This pinion drives the output gear of a small servo, and is the most heavily loaded one in it: 0.058 N m at stall with the mesh's losses, or 48 N at its teeth. It turns on a fixed, hardened 1.0 mm pin in grease. Heights are from the face that it rests on. A brass wheel, 1.3 mm thick with a 2.8 mm bore, brings in the torque and must be fixed to the pinion from 0 to 1.3. The output gear has 30 teeth, module 0.3, 20 degrees, profile shift -0.5, and lies between 1.65 and 4.35 on centres of 5.7 mm; the step is 3.75:1. A fixed face stands at 4.5. Yearly need: 60,000.

Eight teeth give the ratio, with a shift of +0.5 against undercutting. The root is then 1.95 mm across, and a 1.02 mm running bore leaves a rim of 0.46 mm under the teeth. With 48 N on them, I want hardened steel: 42CrMo4 at about 50 HRC.

The length is 4.35 mm, which covers the whole output gear and leaves 0.15 mm of end play under the fixed face. The lower 1.3 mm is turned down to 2.84 mm as the wheel's seat, 0.04 tight. I hob the teeth straight through it, so that their stubs bite into the brass and key it. That also saves a run-out groove for the hob. A 0.1 mm chamfer starts the press.

The seat is ground after hardening, because 0.04 mm of interference leaves little room for distortion.

The part in FreeCAD (millimetres):

```python
"""Third pinion."""

import math
import FreeCAD as App
import Part
from FreeCAD import Vector

UPPER_SEAM = 15.1  # a height above the servo's underside; it cancels out of this part
MODULE = 0.3
PINION = (8, 0.5, 3.23, 0.01)
FIRST_FACE, SECOND_FACE, THIRD_FACE, OUTPUT_FACE = 0.5, 0.7, 1.3, 2.7
GEAR_GAP, END_PLAY, THRUST = 0.2, 0.15, 0.1
FIRST_Z = UPPER_SEAM + THRUST
SECOND_Z = FIRST_Z + FIRST_FACE + GEAR_GAP
THIRD_Z = SECOND_Z + SECOND_FACE + GEAR_GAP
OUTPUT_Z = THIRD_Z + THIRD_FACE + GEAR_GAP + END_PLAY  # pushed down, the output still clears the third wheel
THIRD_LONG = OUTPUT_Z + OUTPUT_FACE - THIRD_Z
WHEEL_BORE = 2.8  # the stub teeth of its pinion bite into it
PRESS = 0.04
RUN_PLAY = 0.02
BREAK = 0.1
PIN_D = 1.0


def tip_diameter(gear):
    return gear[2]


def tooth_gaps(gear):
    """Plan of all gaps of an involute gear, with the roots that the hob leaves; a tooth stands on +x."""
    teeth, shift, tip, backlash = gear
    alpha = math.radians(20)
    base = MODULE * teeth / 2 * math.cos(alpha)
    root = MODULE * (teeth / 2 - 1.25 + shift)
    rim = tip / 2 + MODULE / 10

    def flank(r, side):
        roll = math.acos(min(base / r, 1))
        tooth = (math.pi / 2 + 2 * shift * math.tan(alpha) - backlash / MODULE) / teeth + math.tan(alpha) - alpha - math.tan(roll) + roll
        half = math.pi / teeth - tooth
        return Vector(r * math.cos(half), side * r * math.sin(half), 0)

    def tangent_arc(start, end, tangent):
        chord = end - start
        along = chord * (1 / chord.Length)
        ahead = tangent * (1 / tangent.Length)
        middle = start + (along + ahead) * (chord.Length / (2 * (1 + along.dot(ahead))))
        return Part.Arc(start, middle, end).toShape()

    land = MODULE * (math.pi / 4 - 1.25 * math.tan(alpha)) + backlash / 2
    flanks = []
    fillets = []
    for side in (-1, 1):
        curve = Part.BSplineCurve()
        curve.interpolate([flank(base + (rim - base) * k / 4, side) for k in range(5)])
        flanks.append(curve.toShape())
        fillets.append(tangent_arc(flank(base, side), Vector(root, side * land, 0), flank(base, side) * -1))
    bottom = Part.LineSegment(Vector(root, -land, 0), Vector(root, land, 0)).toShape()
    top = Part.Arc(flank(rim, -1), Vector(rim, 0, 0), flank(rim, 1)).toShape()
    gap = Part.Face(Part.Wire([flanks[0], fillets[0], bottom, fillets[1], flanks[1], top]))
    return [gap.rotated(Vector(0, 0, 0), Vector(0, 0, 1), (180 + 360 * i) / teeth) for i in range(teeth)]


long = THIRD_LONG
shaft = PIN_D
seat_long = THIRD_FACE

seat = Part.makeCylinder((WHEEL_BORE + PRESS) / 2, seat_long)
seat = seat.makeChamfer(BREAK, [e for e in seat.Edges if e.BoundBox.ZMax < seat_long / 2])
toothed = Part.makeCylinder(tip_diameter(PINION) / 2, long - seat_long, Vector(0, 0, seat_long))
part = seat.fuse(toothed).removeSplitter()
part = part.cut(Part.makeCylinder((shaft + RUN_PLAY) / 2, long))
part = part.cut([gap.extrude(Vector(0, 0, long)) for gap in tooth_gaps(PINION)])

result = part
Part.show(result)
```
